- Joins a swivelling rail bogie to the trolley that hangs below it. Two per robot, 200 a year.
- Datum: the bogie's flat underside, heights counted downward. Above it the bogie has a 15 mm bore, 9.5 mm deep, and an M8 × 25 countersunk screw comes down through it, reaching 9 mm below the datum.
- On the pin, from the top: a 5 mm sleeve, a ball bearing 15 × 28 × 7, a 43 mm spacer and a ball bearing 15 × 32 × 9, which ends 64 mm below the datum. All must be clamped against the bogie.
- The lower bearing's inner ring is 20 mm across outside; the outer ring must stay free.
- Carries 300 N downward, and 84 N m of bending at the datum when someone knocks the robot.
- Dry indoor air.

The bearings fix the diameter at 15 mm, so the question is whether that is strong enough. The worst section is at the bogie's underside, where the screw's thread hollows the pin: 84,000 N mm over 304 mm³ gives 276 MPa. The screw's own tension comes on top: an M8 of class 8.8, fully tightened, pulls with about 17 kN, which over 126 mm² is 135 MPa, so 411 MPa in all. Plain C45 bar thicker than 16 mm yields at about 305 MPa and won't do. The pin must be made of 42CrMo4, quenched and tempered, which yields at about 750 MPa in this size.

I turn the shank to 14.98 mm, so that the bearings slide on by hand. It is 73 mm long: 64 mm through the stack and 9 mm up into the bogie, half a millimetre short of the bore's floor, so the screw clamps the stack and not the pin's end. A head of 19 × 3 mm carries the lower bearing by its inner ring alone. A round head would give no grip, and the pin could turn along with the screw when that is tightened or undone, so the head has two flats, 17 mm across, for a spanner. There it still stands out 1 mm beyond the shank, so the bearing is carried all round.

The M8 hole is 22 mm deep. The screw enters it by 18 mm, more than twice its diameter. Both ends have a 0.5 mm chamfer, and the pin is blackened against rust.

The part in FreeCAD (millimetres):

```python
"""Pivot pin. The robot hangs on its head; a screw from above draws bearings, spacer and sleeve up against the bogie.

z points up, and the bogie's underside, the brief's datum, is at z = -34.
"""

import FreeCAD as App
import Part
from FreeCAD import Vector

SLIP = 0.04  # half of it comes off the shank, so that the bearings slide on by hand
LEAD_IN = 0.5
BOGIE_Z = (-34, 50)
PIVOT_Z = (-98, -39)  # over both bearings
PIVOT_D = 15
PIVOT_HEAD = (19, 3)
PIVOT_FLATS = 17  # across the head, for a spanner that holds the pin while its screw is turned
SPIGOT_H = 9


def turned(profile):
    """Revolves (diameter, z) corners about the z axis."""
    points = [Vector(0, d / 2, z) for d, z in profile]
    face = Part.Face(Part.makePolygon(points + points[:1]))
    return face.revolve(Vector(0, 0, 0), Vector(0, 0, 1), 360)


d, (head, t), low, top = PIVOT_D - SLIP / 2, PIVOT_HEAD, PIVOT_Z[0], BOGIE_Z[0] + SPIGOT_H
pin = turned([
    (0, low - t),
    (head - 2 * LEAD_IN, low - t),
    (head, low - t + LEAD_IN),
    (head, low),
    (d, low),
    (d, top - LEAD_IN),
    (d - 2 * LEAD_IN, top),
    (0, top),
])
pin = pin.cut(Part.makeCylinder(8 / 2, 22, Vector(0, 0, top), Vector(0, 0, -1)))
for y in (PIVOT_FLATS / 2, -PIVOT_FLATS / 2 - head):
    pin = pin.cut(Part.makeBox(head, head, t, Vector(-head / 2, y, low - t)))

result = pin
Part.show(result)
```
